To show how much is left in a robot's opaque polyethylene spray tank, a window is wanted over four 30 mm holes in its flat, 8 mm thick wall. The holes lie in a row, centred 45, 80, 115 and 150 mm below the tank's seam, and the liquid stands at 45 mm with 75 L left and at 150 mm with 25 L. A frame tube runs 10 mm off the wall and hides everything down to 38 mm below the seam. The window must stay tight for good against crop chemicals and half a metre of liquid, and be readable by someone stooping beside the machine. Ten a year.

The surest joint to a polyethylene wall is a weld all round, so the window is polyethylene too: natural HDPE without pigment, which lets the liquid's edge show through. A clear acrylic pane would need a gasket and screws through the tank.

It is a flat strip, 148 x 50 mm, cut on the router. It laps the row of holes by 10 mm at the sides and by at least 4 mm at the ends, which gives the weld a land.

Half a metre of liquid presses with only 5 kPa, or 3.5 N on each hole, so 3 mm is thick enough. It also passes behind the frame tube.

The same router set-up engraves two marks, 45 and 150 mm below the seam, for 75 and 25 L. They are 42 mm long and 1.5 mm wide for reading from a distance, and only 0.3 mm deep. Engraving does not wash off as print would.

The part in FreeCAD (millimetres):

```python
"""Lower level scale."""

import FreeCAD as App
import Part
from FreeCAD import Vector

SCALE_W = 74
SCALE_T = 3
LOWER_SCALE = (26, 174)
LOWER_TICKS = (45, 150)
TICK_W, TICK_DEPTH = 1.5, 0.3


def block(x0, x1, y0, y1, z0, z1, r=0):
    """A block between its faces, with upright corners of radius r."""
    box = Part.makeBox(x1 - x0, y1 - y0, z1 - z0, Vector(x0, y0, z0))
    if not r:
        return box
    upright = [e for e in box.Edges if abs(e.Vertexes[0].Z - e.Vertexes[1].Z) > 1e-6]
    return box.makeFillet(r, upright)


def ticks(stations, length):
    return [block(x - TICK_W / 2, x + TICK_W / 2, -length / 2, length / 2, SCALE_T - TICK_DEPTH, SCALE_T, TICK_W / 2 - 0.05) for x in stations]


scale_strip = block(*LOWER_SCALE, -SCALE_W / 2 + 12, SCALE_W / 2 - 12, 0, SCALE_T)
for tick in ticks(LOWER_TICKS, SCALE_W - 32):
    scale_strip = scale_strip.cut(tick)

result = scale_strip
Part.show(result)
```
